The boom of a forklift swings on a fixed cross shaft, 39.95 mm in diameter, and must not drift sideways along it. Give us the stop that goes on the shaft at each side.

Distances are from the truck's middle. The inner ring of the boom's bearing ends at 93.5 mm; your part bears on that face, which is about 45 mm in diameter. The boom's sleeve reaches farther, to 97.5 mm, and is bored 62 mm there. The upright that holds the shaft begins at 156 mm. Since the uprights are bolted up, the position must be set at assembly, with the boom in place and a key reaching in from above. The shaft is not surface-hardened. Side load is about 1 kN. The sleeve swings with the boom; the shaft and inner ring stay still.

A spacer between bearing and upright would have to be cut to each truck. A ring that is clamped anywhere on the shaft takes up that scatter, so this is a set collar, turned from C45 hollow bar and bored 40 mm.

Its first 4 mm reach into the swinging sleeve. The outside is therefore 60 mm, which leaves 1 mm all round in the 62 mm bore and still covers the ring's face.

The collar is 26 mm wide, with one M10 set screw in the middle. That puts the screw 9 mm outside the sleeve's end, where a key can reach it. The wall is 10 mm, so a screw 10 mm long ends flush, and its flat point presses on the shaft. Both ends are alike, with 0.5 mm chamfers, and the collar fits either way round.

The part in build123d (millimetres):

```python
"""Collar."""

from build123d import *

BASE = (Align.CENTER, Align.CENTER, Align.MIN)
LEAD_IN = 1
PIVOT_D = 40
COLLAR_D, COLLAR_W, COLLAR_SCREW = 60, 26, 10


def aim(point, way, x_dir=None):
    return Location(Plane(origin=point, z_dir=way, x_dir=x_dir))


def rod(d, start, end, mode=Mode.ADD):
    run = Vector(end) - Vector(start)
    with Locations(aim(start, run)):
        Cylinder(d / 2, run.length, align=BASE, mode=mode)


def break_ends(part, size=LEAD_IN):
    ends = part.edges().filter_by(GeomType.CIRCLE).group_by(Axis.Z)
    chamfer(ends[0] + ends[-1], size)


def ring(outside, bore, width, edge=0):
    with BuildPart() as p:
        Cylinder(outside / 2, width, align=BASE)
        Hole(bore / 2)
        if edge:
            break_ends(p, edge)
    return p.part


with BuildPart() as p:
    add(ring(COLLAR_D, PIVOT_D, COLLAR_W, 0.5))
    rod(COLLAR_SCREW, (0, 0, COLLAR_W / 2), (COLLAR_D, 0, COLLAR_W / 2), Mode.SUBTRACT)

result = p.part
```
